At each end of a telescopic arm's middle stage an endless HTD 5M belt, 20 mm wide, turns back on itself round this part. From the axis, the tooth lands of the two runs lie 18.5 mm to either side. It idles on two sealed bearings, 12 x 28 x 8 mm, which sit side by side on a fixed post, centred on the belt. Separate rings of 31 mm bore and 2 mm thickness keep the belt on at both ends. Each run pulls up to 590 N and the belt passes at up to 1.5 m/s in a dusty hall; 1,600 are needed a year.

Lands 37 mm apart plus the cord's depth give a pitch circumference of 120 mm, so 24 teeth of 5 mm. Toothed aluminium bar of that size is stock. Sawing it and turning the rest in soft jaws avoids cutting any teeth.

The width is 26 mm: two rings of 2 mm and 22 mm between them, which leaves the belt 1 mm a side. Both ends are turned down to 31.06 mm for a press fit in the rings.

The 28 mm bearing seat leaves 2.3 mm under the tooth roots. That is thin, but the two bearings back it along 16 mm, right under the belt and its 1,180 N. The seat is bored from one end to a lip, so both bearings share one bore and can't be out of line. It is 0.02 mm under size, and retaining compound secures the outer rings.

The model, in CadQuery:

```python
"""Doubling pulley."""

import math
import cadquery as cq

BEARING_D = 28
BEARING_W = 8
BEARING_PRESS = 0.02  # N7, and the outer rings go in with retaining compound
LEAD_IN = 0.4
# ISO 13050 H5M
PITCH = 5
TOOTH = 2.1
GROOVE = 3.2
TIP_R = 0.5
CORD = 0.57
FLANK_ANGLE = 8
TEETH = 24
WIDTH = 26
RIM_BORE = 31
RIM_D = 43
RIM_T = 2
RIM_PRESS = 0.06


def turned(profile):
    """Revolves (radius, z) corners about z."""
    return cq.Workplane("XZ").polyline(profile).close().revolve(360, (0, 0, 0), (0, 1, 0))


def pulley_bar():
    """Extruded pulley bar, ISO 13050 H: a round root, flared flanks, and tips rounded for the root fillets of the belt's teeth."""
    tip, flank = round(TEETH * PITCH / math.tau - CORD, 2), math.radians(FLANK_ANGLE)
    half, root_r = WIDTH / 2, GROOVE / 2
    apex = root_r * (1 - 1 / math.sin(flank)) - TOOTH - 0.1
    mouth = (0.2 - apex) * math.tan(flank)
    bottom = -TOOTH - 0.1
    root_x, root_y = bottom + root_r * (1 - math.sin(flank)), root_r * math.cos(flank)
    groove = (
        cq.Workplane("XY")
        .moveTo(0.2, -mouth)
        .lineTo(root_x, -root_y)
        .threePointArc((bottom, 0), (root_x, root_y))
        .lineTo(0.2, mouth)
        .close()
        .extrude(half, both=True)
        .val()
    )
    grooves = (
        cq.Workplane("XY")
        .polarArray(tip, 0, 360, TEETH)
        .eachpoint(lambda loc: groove.moved(loc))
    )
    return (
        cq.Workplane("XY")
        .circle(tip)
        .extrude(half, both=True)
        .cut(grooves)
        .edges("|Z")
        .filter(lambda e: math.hypot(e.Center().x, e.Center().y) > tip - 0.01)
        .fillet(TIP_R)
        .rotate((0, 0, 0), (0, 0, 1), 180 / TEETH)
    )


def bearing_bore(width):
    """The seat of two bearings side by side, with a lip under them; z = 0 is the middle of the belt."""
    seat, half = (BEARING_D - BEARING_PRESS) / 2, width / 2
    return [(seat + LEAD_IN, half), (seat, half - LEAD_IN), (seat, -BEARING_W), (12.5, -BEARING_W), (12.5, -half)]


def flange_seat(end):
    seat, half = (RIM_BORE + RIM_PRESS) / 2, WIDTH / 2
    return [(seat - LEAD_IN, end * half), (seat, end * (half - LEAD_IN)), (seat, end * (half - RIM_T))]


half = WIDTH / 2
wheel = pulley_bar().cut(turned([(0, half), *bearing_bore(WIDTH), (0, -half)]))
for end in (-1, 1):
    wheel = wheel.cut(turned([*flange_seat(end), (RIM_D / 2, end * (half - RIM_T)), (RIM_D / 2, end * half)]))

result = wheel
```
